The door of a sheet-steel control cabinet is drawn shut by two quarter-turn latches. Each latch's cam needs something fixed in the cabinet to pull against.

Measured from the latch's axis and the cabinet's front edge:
- The cabinet's side wall, 1.5 mm weldable sheet, has its inner face 29.5 mm to the right of the axis.
- The cam is 18 mm wide and reaches 26.5 mm from the axis. The edge of its bearing face is ramped, 4 mm wide and 2 mm deep. Open, it hangs down; it swings up through 90° to point at the wall.
- Shut, the cam's bearing face lies 3 mm behind the front edge and pulls rearward-facing metal toward the door.
- Pull: 100 N.
- The position must allow for scatter in a welded cabinet.
- 24 a year.

A small angle does this: one leg lies on the cabinet's wall, the other stands out in front of the cam. I laser it from 1.5 mm DC01, the same thickness as the wall, and bend it once.

The lip is 14 mm wide, so the cam overlaps it by 11 mm, 7 mm of that with its flat. It is 30 mm tall and sits with its middle 10 mm below the latch's axis, because the cam arrives from below and should already be behind the lip as it rises. At worst the pull acts at the lip's edge, 14 mm from the wall: 100 × 14 = 1,400 N mm on a section of 30 × 1.5 mm is 124 MPa, which DC01 stands.

The leg on the wall is 25 mm deep and has no holes. The shut door leaves no way in for a welding torch, so the cam sets the keeper first and the tacks follow. I hold the leg to the wall with a magnet near its rear end, the lip's rear face 4 mm behind the front edge, shut the door and turn the cam: its ramp pushes the lip forward until it rests on the flat. If the cam turns without touching, I start further back. Then I turn the cam back, open the door and tack the keeper where it stands. So each keeper sits where its own cam bears and the cabinet's scatter in depth drops out. Sideways, the cam's tip clears the leg by 29.5 − 1.5 − 26.5 = 1.5 mm, so the wall must not stand further in than that.

The part in CadQuery (millimetres):

```python
"""Latch keeper. Set by its own cam with the door shut, then tacked with the door open.

The origin is the middle of the lip's rear face, 22.5 to the right of the latch's axis, 10 below it
and 3 behind the cabinet's front edge; x runs to the wall, y up and z toward the door.
"""

import cadquery as cq

SHEET = 1.5
KEEPER_W = 14
KEEPER_H = 30

height = 25  # height is taken outside
edge = KEEPER_W / 2 - 2 * SHEET

# The lip, a square bend and the flange
result = (
    cq.Workplane("XZ")
    .moveTo(-KEEPER_W / 2, 0)
    .lineTo(edge, 0)
    .tangentArcPoint((edge + SHEET, -SHEET), relative=False)
    .lineTo(edge + SHEET, SHEET - height)
    .lineTo(KEEPER_W / 2, SHEET - height)
    .lineTo(KEEPER_W / 2, -SHEET)
    .tangentArcPoint((edge, SHEET), relative=False)
    .lineTo(-KEEPER_W / 2, SHEET)
    .close()
    .extrude(KEEPER_H / 2, both=True)
)
```
